This link joins a robot's shoulder to its elbow. Datum: the shoulder axis, and sideways the robot's mid-plane.

- Shoulder reducer: output face 95 mm aside, spigot 164, nine M12 threads on 124, pin hole of 10 at radius 72.
- Elbow reducer: parallel axis 730 mm away, face 111 mm aside, spigot 138, six M14 threads on 88, pin hole of 10 at radius 55.
- Peak torque: 2,695 N m at the shoulder, 1,029 at the elbow. Stiffness matters more than weight.
- Turret buffers, 54 to 88 mm aside, must be struck 143 mm from the shoulder axis with 18.8 kN. Nothing else may come nearer than 90 mm.
- Seat for a 44 x 30 stop block: 120 mm aside, 28 behind and 119 below the elbow axis; 8.6 kN.
- A 39 mm conduit runs guarded along the link, clamped near both ends.
- M8 pairs, 50 apart, for hoses.
- Zero setting, with the link upright: a gauge pin of 6 passes through a fin on the turret into the link, 143 mm above the shoulder axis, and another through the link into a lug on the elbow, 112 ahead of the elbow axis and 9 above it.
- A plugged M10x1 grease port into each reducer, on its axis.
- 1,000 a year.

Stiffness and a guarded conduit both ask for a closed box. Ductile iron is stiff, tough under the stop's blow and easy to sand-cast round a core; 1,000 a year pays for the pattern.

The box is 144 mm wide at its waist with 9 mm walls. The shoulder torque stresses it to about 25 N/mm² there. The hubs are 200 and 164 mm across and open outward as cups. Through these the reducer screws are reached, and the conduit enters and leaves.

The cup floors are 20 and 13 mm thick. Each reducer's spigot centres the link in a recess 5 mm deep, and a diamond pin sets only the angle, so pin and spigot do not fight.

A cast peg, 30 mm thick, meets the buffers. Where its cone begins it sees 18,800×18/2,651 = 128 N/mm². Two ledges inside carry the conduit clamps, screwed from outside. Pads on the outer face take the M8 threads. The mould parts at the plane through both axes, so each pad is widest there, 60 mm along the link, and narrows at 3° toward its ends. Bow ties, 17 mm at that plane and 43 mm near their ends, would lock the pattern in the sand. The pads are cast with 3 to 4 mm of drafted stock on their faces, which is milled off. Their feet are drawn sharp, and the pattern rounds them by 3 mm.

The model, in CadQuery:

```python
"""Upper arm, drawn about the shoulder axis (J2), with the elbow axis (J3) above it."""

import math
import cadquery as cq

ARM_LENGTH = 730
DRAFT = 1.5
SLOPE = math.tan(math.radians(DRAFT))
STOCK = 3  # on cast faces that are machined
LEAD_IN = 0.8  # chamfer at the mouth of a seat
CHEEK_FRONT = -30
FIN_BACK = -18
LOW_HUB_R, LOW_HUB_FACE, LOW_CUP_R, LOW_CUP_FLOOR = 100, -90, 92, -115
TOP_HUB_R, TOP_HUB_FACE, TOP_CUP_R, TOP_CUP_FLOOR = 82, -106, 74, -124
WAIST_R = 3900
BOW_R, BOW_Z, BOW_Y = 960, 340, -248  # the outer face is an arc with its crest here
ARM_ROWS = [(-110, 90, 4, -122, -93), (-6, 88, 5, -124, -94), (98, 62, 17, -130, -97), (202, 50, 25, -156, -118), (306, 46, 26, -177, -139),
            (410, 45, 26, -183, -146), (514, 45, 25, -177, -139), (618, 48, 19, -165, -123), (722, 66, 5, -156, -112), (826, 72, 4, -150, -110)]
ARM_WALL, ARM_PAD_T = 9, 22
TIE_PADS = [(151, -250), (582, -233)]  # height, face
TIE_W, TIE_H, TIE_MIDDLE = 76, 56, 60  # their feet are drawn sharp, and the pattern rounds them by 3
PEG_OUT, PEG_D, PEG_END, PEG_L, PEG_ROOT_D = 143, 30, -48, 41, 42  # meets the J2 buffers
ARM_LUG = [(74, -24), (120, -15, 4), (120, 15, 4), (74, 24)]  # zero lug of J3
CENTRE = ((0, 0),)
POINT = 0.5 / math.tan(math.radians(70))  # length of a 140 degree drill point, in diameters
LOW_SPIGOT_R, TOP_SPIGOT_R = 82, 69  # of the reducers' carriers
CARRIER_BOLT_ANGLES = (40, 60, 80, 160, 180, 200, 280, 300, 320)  # between the cranks
CLAMP_PITCH, CLAMP_WIDE = 74, 86
RECESS = 5  # the carriers stand so deep in the arm
CLAMP_LEDGES = [(108, -208), (647, -185)]  # height, inside face
STOP_L, STOP_W = 44, 30
J3_STOP_FACE = -120
J3_STOP_X, J3_STOP_Z = -28, ARM_LENGTH - 119


def polar(radius, angle):
    return radius * math.cos(math.radians(angle)), radius * math.sin(math.radians(angle))


def pair(apart):
    return (-apart / 2, 0), (apart / 2, 0)


def facing(way, x=0, y=0, z=0):
    """The plane through a point whose normal points that way, as "-Y"."""
    normal = tuple(float(way[0] + "1") * (way[1] == axis) for axis in "XYZ")
    return cq.Plane((x, y, z), (0, 1, 0) if way[1] == "X" else (1, 0, 0), normal)


def outline(corners, z=0):
    """A closed polygon at a height; a third number rounds that corner."""
    face = cq.Face.makeFromWires(cq.Wire.makePolygon([cq.Vector(*c[:2]) for c in corners], close=True))
    for x, y, radius in [c for c in corners if len(c) > 2]:
        corner = min(face.Vertices(), key=lambda v: math.dist(v.toTuple()[:2], (x, y)))
        face = face.fillet2D(radius, [corner])
    return face.moved(cq.Location((0, 0, z))).outerWire()


def slab(z, points, half):
    """A polygon in x and y, extruded up and down from a height."""
    return cq.Workplane("XY", origin=(0, 0, z)).polyline(points).close().extrude(half, both=True)


def drilled(plane, points, *steps):
    """Like holes in a face, with z out of the metal; steps are (diameter, depth)."""
    wall, top, d = [(0, 0)], 0, 0
    for d, depth in steps:
        wall, top = wall + [(d / 2, -top), (d / 2, -depth)], depth
    wall.append((0, -top - d * POINT))
    hole = cq.Workplane("XZ").polyline(wall).close().revolve(360, (0, 0, 0), (0, 1, 0)).val()
    return cq.Workplane(plane).pushPoints(points).eachpoint(lambda place: hole.moved(place), True)


def tapped(plane, points, d, pitch, depth):
    return drilled(plane, points, (d, depth), (round(d - pitch + 0.01, 1), depth + 2 * pitch))


def reamed(plane, points, d, depth):
    return drilled(plane, points, (d, depth), (round(d - (0.2 if d > 6 else 0.1), 1), depth + 1.5))


def bolt_holes(face, z, points, clear, grip, head, sunk):
    """Clearance holes from a face toward -y, with spot faces for the heads at their far end."""
    shanks = cq.Workplane("XZ", origin=(0, face, z)).pushPoints(points).circle(clear / 2).extrude(grip + sunk)
    heads = cq.Workplane("XZ", origin=(0, face - grip, z)).pushPoints(points).circle(head / 2).extrude(sunk)
    return shanks.union(heads)


def carrier_seat(radius, face, z):
    """A bore with a lead-in."""
    profile = [(0, 0), (radius + LEAD_IN, 0), (radius, -LEAD_IN), (radius, -RECESS), (0, -RECESS)]
    return cq.Workplane("XY", origin=(0, face, z)).polyline(profile).close().revolve(360, (0, 0, 0), (0, 1, 0))


def bow(z):
    """The y of the upper arm's outer face."""
    return BOW_Y + BOW_R - math.sqrt(BOW_R**2 - (z - BOW_Z) ** 2)


def waist(z):
    """The upper arm's half width: an arc that runs into both hubs."""
    low, top = WAIST_R + LOW_HUB_R - 1, WAIST_R + TOP_HUB_R - 1
    centre = (low**2 - top**2 + ARM_LENGTH**2) / (2 * ARM_LENGTH)
    return math.sqrt(low**2 - centre**2) - math.sqrt(WAIST_R**2 - (z - centre) ** 2)


def tie_pad():
    """Widest at x = 0, where the mould parts, so that the pattern draws."""
    x, y = TIE_W / 2, TIE_H / 2
    return outline([(-x, -y, 9), (0, -TIE_MIDDLE / 2, 100), (x, -y, 9), (x, y, 9), (0, TIE_MIDDLE / 2, 100), (-x, y, 9)])


def arm_crown():
    """The outer face with its two shoulders."""
    sections = []
    for z, flat, shoulder, _, _ in ARM_ROWS:
        y, half = bow(z), waist(z) + 3
        edge, foot = y + flat * SLOPE, y + shoulder + 3
        sections.append(
            cq.Workplane("XY", origin=(0, 0, z))
            .moveTo(-flat, edge)
            .lineTo(0, y)
            .lineTo(flat, edge)
            .sagittaArc((half, foot), -shoulder / 6)
            .lineTo(half, -60)
            .lineTo(-half, -60)
            .lineTo(-half, foot)
            .sagittaArc((-flat, edge), -shoulder / 6)
            .close()
            .val()
        )
    return cq.Workplane(obj=cq.Solid.makeLoft(sections))


def arm_web():
    sections = []
    for z, _, _, edge, inner in ARM_ROWS:  # the belly
        half = waist(z) + 3
        sections.append(outline([(-half, -270), (half, -270), (half, edge - 3), (half - 38, inner, 30), (0, inner + (half - 38) * SLOPE), (38 - half, inner, 30), (-half, edge - 3)], z))
    low, middle, top = [waist(z) for z in (0, ARM_LENGTH / 2, ARM_LENGTH)]
    sides = (
        cq.Workplane("XZ")
        .moveTo(-low, 0)
        .lineTo(low, 0)
        .threePointArc((middle, ARM_LENGTH / 2), (top, ARM_LENGTH))
        .lineTo(-top, ARM_LENGTH)
        .threePointArc((-middle, ARM_LENGTH / 2), (-low, 0))
        .close()
        .extrude(265)
    )
    return cq.Workplane(obj=cq.Solid.makeLoft(sections)).intersect(sides)


def arm_body():
    body = arm_web()
    for radius, face, z in ((LOW_HUB_R, LOW_HUB_FACE, 0), (TOP_HUB_R, TOP_HUB_FACE, ARM_LENGTH)):
        hub = slab(z, [(-110, -260), (110, -260), (110, face + STOCK - 1), (0, face + STOCK + 2), (-110, face + STOCK - 1)], 110)
        body = body.union(hub.intersect(cq.Workplane("XZ", origin=(0, 0, z)).circle(radius).extrude(255)))
    body = body.intersect(arm_crown())

    for z, face in TIE_PADS:
        pad = cq.Workplane("XZ", origin=(0, face - 2 * STOCK, z)).placeSketch(cq.Sketch().face(tie_pad())).extrude(face - 2 * STOCK - bow(z) - 10)
        crest = face - STOCK - 1  # the stock is drafted from here toward both ends
        drafted = slab(z, [(-TIE_W, -200), (-TIE_W, crest + TIE_W * SLOPE), (0, crest), (TIE_W, crest + TIE_W * SLOPE), (TIE_W, -200)], 50)
        body = body.union(pad.intersect(drafted))

    peg = (
        cq.Workplane("XY", origin=(0, PEG_END, PEG_OUT))
        .polyline([(0, 0), (PEG_D / 2, 0), (PEG_D / 2, -PEG_L), (PEG_ROOT_D / 2, -62), (PEG_ROOT_D / 2, -68), (0, -68)])
        .close()
        .revolve(360, (0, 0, 0), (0, 1, 0))
        .edges(">Y")
        .fillet(3)
    )
    body = body.union(peg)

    lug = cq.Workplane("XZ", origin=(0, TOP_HUB_FACE + STOCK, ARM_LENGTH)).placeSketch(cq.Sketch().face(outline(ARM_LUG))).extrude(50)
    body = body.union(lug.intersect(slab(ARM_LENGTH, [(70, -100), (70, -150), (122, -124), (122, -100)], 30)))

    back, front = J3_STOP_FACE - 26, J3_STOP_FACE + STOCK + 1
    stop_pad = (
        cq.Workplane("YZ", origin=(0, (back + front) / 2, J3_STOP_Z))
        .rect(front - back, STOP_W + 6)
        .extrude(STOP_L / 2 + 2 - J3_STOP_X, taper=DRAFT)
        .mirror("YZ")
    )
    return body.union(stop_pad)


def arm_row(z):
    low, high = next((a, b) for a, b in zip(ARM_ROWS, ARM_ROWS[1:]) if b[0] >= z)
    return [u + (v - u) * (z - low[0]) / (high[0] - low[0]) for u, v in zip(low, high)]


def arm_room():
    sections = []
    for z in range(34, 691, 82):  # the passage for the conduit
        _, flat, shoulder, edge, inner = arm_row(z)
        half, inside, back = waist(z) - ARM_WALL, bow(z) + ARM_WALL, min(inner - ARM_WALL - 1, LOW_CUP_FLOOR - 4)
        crest, foot, bulge = min(flat - 4, half - 12), inside + max(shoulder - 4, 7), shoulder / 8  # the core follows the shoulder's curve
        right = [(crest, inside, 6), ((crest + half) / 2 + bulge, (inside + foot) / 2 - bulge, 8), (half, foot, 4), (half, edge - 2, 4), (half - 31, back, 12)]
        sections.append(outline(right + [(-x, y, r) for x, y, r in right[::-1]], z))
    room = cq.Workplane(obj=cq.Solid.makeLoft(sections))
    for z, face in CLAMP_LEDGES:
        room = room.cut(cq.Workplane("XZ", origin=(0, face, z)).rect(CLAMP_WIDE + 6, 32).extrude(14))
    for radius, floor, z in ((LOW_CUP_R, LOW_CUP_FLOOR, 0), (TOP_CUP_R, TOP_CUP_FLOOR, ARM_LENGTH)):
        room = room.union(cq.Workplane("XZ", origin=(0, floor, z)).circle(radius).extrude(floor - BOW_Y).edges(">Y").fillet(3))
    return room


arm = arm_body().cut(arm_room())

# machined faces
arm = arm.cut(cq.Workplane("XZ", origin=(0, LOW_HUB_FACE, 0)).circle(LOW_HUB_R + 3).extrude(-2 * STOCK))
arm = arm.cut(cq.Workplane("XZ", origin=(0, TOP_HUB_FACE, ARM_LENGTH)).circle(ARM_LUG[1][0] + 3).extrude(-2 * STOCK))
J3_STOP = facing("+Y", J3_STOP_X, J3_STOP_FACE, J3_STOP_Z)
arm = arm.cut(cq.Workplane(J3_STOP).center(2, 0).rect(STOP_L + 28, STOP_W + 8).extrude(2 * STOCK).edges("|Y").fillet(11))
for z, face in TIE_PADS:
    arm = arm.cut(cq.Workplane("XZ", origin=(0, face, z)).rect(TIE_W + 2, TIE_MIDDLE + 2).extrude(2 * STOCK))

# seats, screws and grease ports of the reducers
low_seat, top_seat = LOW_HUB_FACE - RECESS, TOP_HUB_FACE - RECESS
arm = arm.cut(carrier_seat(LOW_SPIGOT_R, LOW_HUB_FACE, 0))
arm = arm.cut(carrier_seat(TOP_SPIGOT_R, TOP_HUB_FACE, ARM_LENGTH))
arm = arm.cut(bolt_holes(low_seat, 0, [polar(62, a) for a in CARRIER_BOLT_ANGLES], 13.5, 18, 20, 2))
arm = arm.cut(bolt_holes(top_seat, ARM_LENGTH, [polar(44, a) for a in (59, 90, 121, 239, 270, 301)], 15.5, 11, 23, 2))  # their friction bears the reducer's shock torque of 2060 N m
arm = arm.cut(cq.Workplane("XZ", origin=(0, low_seat, 0)).circle(5).extrude(23))
arm = arm.cut(cq.Workplane("XZ", origin=(0, top_seat, ARM_LENGTH)).circle(5).extrude(16))

# conduit clamps, ties, zero lug and hard stop
for z, face in CLAMP_LEDGES:
    arm = arm.cut(bolt_holes(face, z, pair(CLAMP_PITCH), 6.6, ARM_WALL, 11, 6))
for z, face in TIE_PADS:
    arm = arm.cut(tapped(facing("-Y", 0, face, z), pair(50), 8, 1.25, 12))
arm = arm.cut(tapped(facing("+X", ARM_LUG[1][0], -115, ARM_LENGTH), CENTRE, 6, 1, 10))
arm = arm.cut(tapped(J3_STOP, ((-12, 0), (6, 0)), 8, 1.25, ARM_PAD_T + 2.5))

# dowels and zero holes
arm = arm.cut(drilled(J3_STOP, ((-3, -8), (-3, 8)), (8, 10), (7.8, ARM_PAD_T)))  # right through the arm's wall, where a blind end would leave a foil
arm = arm.cut(reamed(facing("+Y", 0, low_seat, 0), (polar(72, 27),), 10, 8))  # a diamond pin: the spigot centres the arm, and the pin only sets its angle
arm = arm.cut(reamed(facing("+Y", 0, top_seat, ARM_LENGTH), (polar(55, 40),), 10, 8))
arm = arm.cut(reamed(facing("+Y", 0, PEG_END, PEG_OUT), CENTRE, 6, FIN_BACK - CHEEK_FRONT + 2))  # through a fin on the turret into the peg
arm = arm.cut(reamed(facing("+Y", 112, TOP_HUB_FACE, ARM_LENGTH + 9), CENTRE, 6, 26))  # through the arm's lug into the elbow's

result = arm
```
